This plate joins a steered drive wheel to the slewing ring above it. Origin on the steering axis; y along the wheel's axle.

Above: the ring's inner race, bore 96, eight M8 screws from above on a 124 circle, dowels at (±62, 0). A pinion at (0, -120), 44 across, runs 3 mm above the plate; its guard has M4 screws at (±32, -114).

Below: the motor bracket, M8 threads at (±39, 42.5) and 6 mm dowels at (±53, 42.5); the wheel's outer bracket, reaching (±72, -50), with M8 screws from below at (±62, -42.5); the pinion's gearbox, flange 46 square, pilot 35, four M4 on a 50 circle; cable clamps, M4 at (±26, ±76).

Five cables pass through the middle. The plate swings between fixed parts that leave it a radius of 170. The tyre pushes with 933 N, 190 mm below the ring. 240 a year.

The plate must hold the pinion at its distance from the ring, carry the wheel and let the cables up. I cut it by laser from 15 mm 6061 and machine all the locating holes in one set-up, so the gear centres don't depend on the laser.

The outline is a disc of radius 88, which just covers the outer bracket's corners at 87.7, with a lobe of radius 32 over the gearbox. It reaches 152 mm. An 80 mm bore passes the cables.

Screws for the motor bracket and gearbox come from above, under the ring and pinion, so their heads are sunk. The outer bracket's threads are in the plate, so it comes off from below.

Each dowel pair gets a hole and a slot along x. The slot takes up scatter but holds y, and with it the gear mesh.

The push gives 933 x 0.19 = 177 N m, or 4 x 177 / (8 x 0.124) = 714 N on the worst ring screw: little for M8 in 15 mm of aluminium.

The part in build123d (millimetres):

```python
"""Turntable."""

from math import asin, cos, radians, sin, tan
from build123d import *

RIM_COUNTERBORE = 14
CHEEK_Y = 35
CHEEK_T = 15
CHEEK_MID = CHEEK_Y + CHEEK_T / 2
CHEEK_SCREW_X = 39
CHEEK_DOWEL_X = 53
EAR_SCREW_X = 62
TABLE_T = 15
TABLE_R = 88
TABLE_LOBE = 32
TABLE_BORE = 80
MODULE = 2
RING_TEETH = 100
PINION_TEETH = 20
PINION_Y = -MODULE * (RING_TEETH + PINION_TEETH) / 2
GEARBOX_PILOT = 35
GEARBOX_PCD = 50
INNER_PCD = 124
FORK_COMB_Y = 76
COMB_SCREW_X = 26
GUARD_SCREW_AT = (32, -114)
COMB_M = 4
GUARD_M = 4
CLEAR = {3: 3.4, 4: 4.5, 5: 5.5, 6: 6.6, 8: 9, 10: 11, 12: 12.5}
COUNTERBORE = {4: (8, 4.5), 5: (9.5, RIM_COUNTERBORE), 6: (11, 6.5), 8: (14, 8.5)}
DOWEL = 6
LEAD_IN = 0.5
DOWEL_SEAT = DOWEL + 0.02
DOWEL_SLOT = 8
UP, DOWN = (Align.CENTER, Align.CENTER, Align.MIN), (Align.CENTER, Align.CENTER, Align.MAX)


def grid(length, width, x=0, y=0):
    return [(x + u * length / 2, y + v * width / 2) for u in (-1, 1) for v in (-1, 1)]


def ring_of(pcd, count, start=0, x=0, y=0):
    return [(x + pcd / 2 * cos(a), y + pcd / 2 * sin(a)) for a in (radians(start + 360 * k / count) for k in range(count))]


def outline(corners):
    """A face inside corners (x, y) or (x, y, radius)."""
    points, turns = [Vector(c[0], c[1]) for c in corners], []
    for k, here in enumerate(points):
        r = corners[k][2] if len(corners[k]) > 2 else 0
        back, on = (points[k - 1] - here).normalized(), (points[(k + 1) % len(points)] - here).normalized()
        half = radians(back.get_angle(on)) / 2
        turns.append([here + back * (r / tan(half)), here + (back + on).normalized() * (r / sin(half) - r), here + on * (r / tan(half))] if r else [here])
    edges = []
    for turn, following in zip(turns, turns[1:] + turns[:1]):
        edges += [Edge.make_three_point_arc(*turn)] if len(turn) > 1 else []
        edges += [Edge.make_line(turn[-1], following[0])] if (turn[-1] - following[0]).length > 1e-6 else []
    return upward(Face(Wire(edges)))


def upward(face):
    return face if face.normal_at().Z > 0 else -face


def rounds(spots, d, z0, z1, plane=Plane.XY, mode=Mode.ADD):
    with Locations(*(plane.location * Pos(x, y, z0) for x, y in spots)):
        Cylinder(d / 2, z1 - z0, align=UP, mode=mode)


def holes(spots, d, z0=-100, z1=100, plane=Plane.XY):
    rounds(spots, d, z0, z1, plane, Mode.SUBTRACT)


def countersinks(spots, d, top, z, plane=Plane.XY):
    with Locations(*(plane.location * Pos(x, y, z) for x, y in spots)):
        Cone(d / 2, top / 2, (top - d) / 2, align=DOWN, mode=Mode.SUBTRACT)


def seats(spots, d, z0, z1, plane=Plane.XY):
    """Bored, reamed or tapped holes with a lead-in at z1."""
    holes(spots, d, z0, z1, plane)
    countersinks(spots, d, d + 2 * LEAD_IN, z1, plane)


def dowel_seats(pair, z0, z1, plane=Plane.XY):
    """A hole for the first dowel and a slot along x for the second, which takes up the scatter of their distance. Both have a lead-in at z1."""
    seats(pair[:1], DOWEL_SEAT, z0, z1, plane)
    slot, mouth = (plane * Pos(*pair[1], z1) * outline([(u * (DOWEL_SLOT / 2 + more), v * (DOWEL_SEAT / 2 + more), DOWEL_SEAT / 2 + more) for u, v in ((-1, -1), (1, -1), (1, 1), (-1, 1))])
                   for more in (0, LEAD_IN))
    extrude(slot, z0 - z1, mode=Mode.SUBTRACT)
    extrude(-mouth, LEAD_IN, taper=45, mode=Mode.SUBTRACT)


def counterbores(spots, size, z):
    holes(spots, CLEAR[size])
    holes(spots, COUNTERBORE[size][0], z - COUNTERBORE[size][1], z)


ORIGIN = [(0, 0)]
FORK_COMB_SCREWS = grid(2 * COMB_SCREW_X, 2 * FORK_COMB_Y)
INNER_SCREWS, INNER_DOWELS = ring_of(INNER_PCD, 8, 22.5), ring_of(INNER_PCD, 2)
CHEEK_SCREWS, CHEEK_DOWELS, EAR_SCREWS = ([(-x, y), (x, y)] for x, y in ((CHEEK_SCREW_X, CHEEK_MID), (CHEEK_DOWEL_X, CHEEK_MID), (EAR_SCREW_X, -CHEEK_MID)))
GEARBOX_SCREWS = ring_of(GEARBOX_PCD, 4, 45, 0, PINION_Y)
GUARD_SCREWS = [(u * GUARD_SCREW_AT[0], GUARD_SCREW_AT[1]) for u in (-1, 1)]

a = asin((TABLE_R - TABLE_LOBE) / -PINION_Y)
with BuildPart() as p:
    with BuildSketch():
        Circle(TABLE_R)
        with Locations((0, PINION_Y)):
            Circle(TABLE_LOBE)
        Polygon(*[(u * r * cos(a), y - r * sin(a)) for u, r, y in ((1, TABLE_R, 0), (-1, TABLE_R, 0), (-1, TABLE_LOBE, PINION_Y), (1, TABLE_LOBE, PINION_Y))], align=None)
    extrude(amount=TABLE_T)
    holes(ORIGIN, TABLE_BORE)
    seats([(0, PINION_Y)], GEARBOX_PILOT, 0, TABLE_T)
    dowel_seats(INNER_DOWELS, 0, TABLE_T)
    dowel_seats(CHEEK_DOWELS, 0, TABLE_T)
    counterbores(GEARBOX_SCREWS, 4, TABLE_T)
    counterbores(CHEEK_SCREWS, 8, TABLE_T)
    holes(INNER_SCREWS + EAR_SCREWS, 8)
    holes(GUARD_SCREWS, GUARD_M)
    holes(FORK_COMB_SCREWS, COMB_M)

result = p.part
```
